Outer skin of the powered cargo lid on a delivery robot. A separate inner pan, bonded beneath it, carries hinge and latch.

In mm from the floor, midway between the wheels, rear toward +y:
- The shut lid's lower edge lies in a plane through z 653 at y 0, falling 2° to the rear. It presses on a soft strip round the body.
- That strip stands 5 outside the body, whose half width is 246 and whose tail is at y 298.
- In the middle of the tail the strip steps forward round a finger scoop 110 wide. There a grip, 116 wide and 11 high, bonded inside the lid's lower edge, presses on it. A hand may pull up at the latched lid here with 250 N, at y 295.
- Front: the fixed visor's edge drops at y −244 to z 684, slopes to (−218, 656), then drops again. Keep 11 behind it for a 3 gap and an 8 wide safety strip.
- The roof continues the visor's crown: top z 702 at y −170, R 1600 across, R 3700 along.
- A light strip inside, 180 long at z 660.5, must shine rearward; an opal lens covers the tail outside.
- Sun and rain. Light enough for a small motor. 300 a year.

The pan takes the loads of hinge and latch, so the skin can be thin: 3 mm ASA, which keeps its colour in the sun. At half a metre square and 300 a year, thermoforming over a single tool is the sensible process.

The form is a shallow tray. Its roof follows the given crown, so water runs off and the line from the visor continues. The side walls lean in by 3°, which frees the sheet from its tool, and meet the roof in a 7 mm radius. At the rim the skin stands 5 mm outside the body and lands on the soft strip; at the finger scoop the grip does so instead.

Everything else is trimming. The lower edge is cut along the sloping plane, and the front edge 11 mm behind the visor, with the same bend in side view.

For the tail light I rout four slots of 44 × 7 mm through the rear wall. One long opening would leave the strip below it hanging free; here three 10 mm bridges tie it to the wall above. With the light off, the lens outside hides them; lit, they show as three dark bars, since the lens lies right on them.

The bridges also pass the hand's pull from the grip up to the roof. Counted alone, without the lens, they see 250 / (3 × 10 × 3) = 2.8 MPa in compression. The pull acts about 6 mm inside the wall's middle, which adds 250 × 6 / (3 × 10 × 3² / 6) = 33 MPa in bending. ASA yields at about 45 MPa when cool, so 36 MPa passes, but a dark lid hot from the sun has little or nothing to spare. The first lid, with lens and grip bonded on, must therefore take this pull at 60 °C before the rest are made.

CAD program (build123d, mm):

```python
"""Lid."""

import math
from functools import cache
from build123d import *

GASKET_T = 2
CORNER_X, CORNER_Y, CORNER_R = 108, (-158, 150), 135
NOSE_Y, TAIL_Y, HALF_W = -308, 298, 246
WALL = 3
LID_LINE_Z = 653
LID_SLOPE = 2
CROWN_Y, CROWN_Z, CROWN_ACROSS, CROWN_ALONG, CROWN_EDGE = -170, 702, 1600, 3700, 7
COWL_SEAM, COWL_GAP = [(-244, 720), (-244, 684), (-218, 656)], 3
SEAM_EDGE_W = 8
VISOR_GAP = GASKET_T
BEAK_Y = -346
BEAK_R = 90
TAIL_SLOTS = (-81, -27, 27, 81)
TAIL_SLOT = (44, 7)
TAIL_LIGHT_Z = 660.5


def sin(a):
    return math.sin(math.radians(a))


def cos(a):
    return math.cos(math.radians(a))


def crowning(half_span, reach):
    """Radius of the arc that joins two corner arcs and bulges to reach, and the angle at which it meets them."""
    r = (half_span**2 + reach**2 - CORNER_R**2) / (2 * (reach - CORNER_R))
    return r, math.degrees(math.asin(half_span / (r - CORNER_R)))


MID_Y = sum(CORNER_Y) / 2
FRONT_R, FRONT_A = crowning(CORNER_X, CORNER_Y[0] - NOSE_Y)
REAR_R, REAR_A = crowning(CORNER_X, TAIL_Y - CORNER_Y[1])
SIDE_R, SIDE_A = crowning(CORNER_Y[1] - MID_Y, HALF_W - CORNER_X)


def facing(origin, turn, tip=0):
    """An upright plane that looks out of the body: turn 0 is ahead, 90 to the left; tip looks down."""
    return Plane(origin, x_dir=(cos(turn), sin(turn), 0), z_dir=(sin(turn) * cos(tip), -cos(turn) * cos(tip), -sin(tip)))


def on_body(turn, z=0, off=0):
    """The plane that touches the body's outline, moved out by off, where the outline looks that way."""
    a = abs(turn)
    if a < FRONT_A:
        x, y, r = 0, NOSE_Y + FRONT_R, FRONT_R
    elif a > 180 - REAR_A:
        x, y, r = 0, TAIL_Y - REAR_R, REAR_R
    elif abs(a - 90) < SIDE_A:
        x, y, r = HALF_W - SIDE_R, MID_Y, SIDE_R
    else:
        x, y, r = CORNER_X, CORNER_Y[a > 90], CORNER_R
    return facing((math.copysign(1, turn) * (x + (r + off) * sin(a)), y - (r + off) * cos(a), z), turn)


def outline_arcs(off=0, nose=0):
    """The eight arcs of the body's plan as start, middle and end; nose pushes the front arc further out."""
    front = crowning(CORNER_X, CORNER_Y[0] - NOSE_Y + nose)[1]
    turns = [front, 50, 90 - SIDE_A, 90, 90 + SIDE_A, 130, 180 - REAR_A]
    left = [tuple(on_body(t, 0, off).origin)[:2] for t in turns]
    ring = [*left, (0, TAIL_Y + off), *[(-x, y) for x, y in left[::-1]], (0, NOSE_Y - nose - off), left[0]]
    return [ring[k:k + 3] for k in range(0, 16, 2)]


def outline(off=0, z=0, nose=0):
    with BuildSketch(Plane.XY.offset(z)) as plan:
        with BuildLine():
            for arc in outline_arcs(off, nose):
                ThreePointArc(*arc)
        make_face()
    return plan.sketch


def rounded(corners, plane=Plane.XY):
    """A polygon whose corners (u, v, radius) are rounded."""
    with BuildSketch(plane) as shape:
        Polygon(*[c[:2] for c in corners], align=None)
        for u, v, r in (c for c in corners if len(c) > 2):
            fillet(shape.vertices().sort_by_distance((u, v, 0))[0], r)
    return shape.sketch


def pane(plane, w, h, r, at=(0, 0)):
    with BuildSketch(plane) as shape, Locations(at):
        RectangleRounded(w, h, r) if 2 * r < h else SlotOverall(w, h)
    return shape.sketch


VISOR_OFF = WALL + VISOR_GAP
BEAK_CENTRE = BEAK_Y + BEAK_R


@cache
def crown(wall):
    """All that lies under the lid's doubly curved top."""
    r, top = CROWN_ACROSS - wall, CROWN_Z - wall
    edge = top - 300**2 / (2 * r)
    axis = Axis((0, CROWN_Y, CROWN_Z - CROWN_ALONG), (1, 0, 0))
    with BuildPart() as form:
        with BuildSketch(Plane.XZ.offset(-CROWN_Y)) as section:
            with BuildLine():
                Bezier((-300, edge), (0, 2 * top - edge), (300, edge))
                Polyline((300, edge), (300, 480), (-300, 480), (-300, edge))
            make_face()
        revolve(axis=axis, revolution_arc=14)
    return form.part.rotate(axis, -9).solid()


def crowned(body, wall):
    """The body cut to the crown, with its top edge rounded."""
    body = (body & crown(wall)).solid()
    top = body.faces().filter_by(GeomType.REVOLUTION).sort_by(SortBy.AREA)[-1]
    return body.fillet(CROWN_EDGE - wall, [e for e in top.edges() if abs(e.center().X) > 1 or e.center().Y < BEAK_CENTRE or e.center().Y > 0]).solid()


def lid_sides(wall):
    low, high, lean = 615, 710, sin(3)
    return Solid.make_loft([outline(VISOR_OFF - wall - (z - LID_LINE_Z) * lean, z).face().outer_wire() for z in (low, high)], ruled=True)


@cache
def lid_form(wall):
    return crowned(lid_sides(wall), wall)


LID_PLANE = Plane((0, 0, LID_LINE_Z), x_dir=(1, 0, 0), z_dir=(0, sin(LID_SLOPE), cos(LID_SLOPE)))


def lid_seam(back):
    """The side view of a line so far behind the visor's rear edge; its top leans with the lid's rim."""
    return [(y + back + max(z - COWL_SEAM[1][1], 0) * math.tan(math.radians(LID_SLOPE)), z) for y, z in COWL_SEAM]


LID_SEAM = lid_seam(COWL_GAP + SEAM_EDGE_W)
LIGHT_WAY_DEPTH = 22


def light_ways():  # through the rear wall, under the tail lens
    return [pane(on_body(180, TAIL_LIGHT_Z, 5), *TAIL_SLOT, TAIL_SLOT[1] / 2, (x, 0)) for x in TAIL_SLOTS]


with BuildPart() as lid:
    add(lid_form(0))
    add(lid_form(WALL), mode=Mode.SUBTRACT)
    split(bisect_by=LID_PLANE, keep=Keep.TOP)
    extrude(rounded([*LID_SEAM, (LID_SEAM[2][0], 600), (400, 600), (400, LID_SEAM[0][1])], Plane.YZ), 300, both=True, mode=Mode.INTERSECT)
    for window in light_ways():
        extrude(window, -LIGHT_WAY_DEPTH, mode=Mode.SUBTRACT)

result = lid.part
```
